Water that cools a mixing bowl enters and leaves its jacket on the same side, one port above the other. Without a partition it would take the short way between them. Design this partition.

- Datum: the bowl's axis and floor; bearings anticlockwise from above.
- The gap lies between radius 656 mm (bowl) and 672.2 mm (outer skin), from height 80 to 380 mm.
- Water enters at bearing 140°, height 110, and leaves at 137°, height 350.
- The partition lies level, its middle at height 240 mm.
- It starts at a round boss of radius 110 mm, which crosses the gap at bearing 0°, height 240. It ends at an upright bar whose near face lies at 164°.
- Beyond the boss, a second partition carries on.
- 2 bar on both faces; a slight leak does no harm.
- The bowl is stainless, and the gap is closed for good.
- 12 a year.

The partition only has to steer water, with almost no pressure across it, so a plain bar will do. I take 316 flat bar of 16 x 10 mm and roll it on edge, with the 16 mm across the gap. Cutting such an arc from plate would waste most of a sheet over a metre wide. 316 welds well to the stainless bowl, and a part that is shut in for good must not rust.

The gap is 16.2 mm wide, which leaves 0.1 mm on each side. That is too little to slide a rolled bar 1.8 m long into a closed gap, as bowl and skin are never that round. So the bar is tacked to the bowl first, and the outer skin is then drawn tight round it, which keeps the leak past the bar slight.

The arc is 154.3°, or 664 x 2.693 = 1788 mm along its middle. Its square-cut ends stay up to about 3 mm from the round boss and under 1 mm from the end bar. Against a channel 155 mm high below it, these leaks are small, so most of the water goes the long way round.

The part in OpenSCAD (millimetres):

```openscad
// Jacket baffle. z = 0 is its underside, 235 above the bowl's floor;
// x points to the middle of its arc, which lies at bearing 86.85 degrees.

$fn = 720;

BOWL_R = 650;
WALL_T = 6;
JACKET_FLAT = 16;
JACKET_BAR = 10;
JACKET_GAP = JACKET_FLAT + 0.2;
BAFFLE_ARCS = [154.3, 145];
SHELL_R = BOWL_R + WALL_T;
JACKET_R = SHELL_R + JACKET_GAP;

arc = BAFFLE_ARCS[0];

module hoop(r0, r1, z0, z1, arc) {
    rotate([0, 0, -arc / 2])
        rotate_extrude(angle = arc)
            translate([r0, z0])
                square([r1 - r0, z1 - z0]);
}

hoop(SHELL_R + 0.1, JACKET_R - 0.1, 0, JACKET_BAR, arc);
```
